An idler gear between two spur gears needs a fixed axle. Heights are from the outer face of the aluminium case's floor.
- The gear turns on a needle bearing for an 8 mm shaft, which has no inner ring, from z 3 to 11.
- Both neighbours push the gear the same way: 1,100 N at peak, across the axle, in either direction.
- The gear's lower face needs something hard to run on, with 0.15 mm of play below z 3.
- The case offers a boss 20 mm across, up to z 2.6, which may be bored down to z 0.8.
- The lid has a bore of 8.02 mm from z 12.15 to 17.1.
- Greased for life; no service.
- 300 a year.

Needles run straight on this axle, so its surface is a bearing race: 100Cr6, turned, hardened to 60 HRC and ground to 8 mm.

A plain 8 mm pin would have little grip in so thin a floor. I give the axle a foot of 16.03 mm, pressed 0.03 mm tight into a 16 mm seat. About 1.5 mm of its height bears. The lid keeps the axle from tipping and shares the load, so the foot presses with about 0.6 × 1,100 / (16 × 1.5) = 28 MPa, half that under a plain pin. The foot's upper face, at z 2.85, is also the hard face that the gear runs on, so no lower washer is needed.

The top reaches z 16.8 and is guided in the lid. If the lid's play left the axle standing free, bending at the foot would be 1,100 × 4.15 = 4,570 N mm, or 91 MPa, which hardened steel takes easily. Chamfers at both ends lead it into its seats.

CAD program (OpenSCAD, mm):

```openscad
// Idler axle. Its broad foot spreads the tooth forces in the case, and is the idler's lower thrust face.

$fn = 96;

LEAD_IN = 0.4;
SPUR_Z = [3, 11];
NEEDLE_BEARING_BORE = 8;  // shaft diameter, inside the needles
AXLE_Z = 0.8;
AXLE_L = 16;
AXLE_FOOT_D = 16;
AXLE_PRESS = 0.03;
END_PLAY = 0.15;

// Revolves a list of [diameter, z] about z.
module turned(profile) {
    rotate_extrude()
        polygon([for (p = profile) [p[0] / 2, p[1]]]);
}

C = LEAD_IN;
AXLE_PROFILE = [
    [NEEDLE_BEARING_BORE - 2 * C, AXLE_Z + AXLE_L],
    [NEEDLE_BEARING_BORE, AXLE_Z + AXLE_L - C],
    [NEEDLE_BEARING_BORE, SPUR_Z[0] - END_PLAY],
    [AXLE_FOOT_D + AXLE_PRESS, SPUR_Z[0] - END_PLAY],
    [AXLE_FOOT_D + AXLE_PRESS, AXLE_Z + 0.3],
    [AXLE_FOOT_D - 0.6, AXLE_Z]
];

turned([[0, AXLE_Z + AXLE_L], each AXLE_PROFILE, [0, AXLE_Z]]);
```
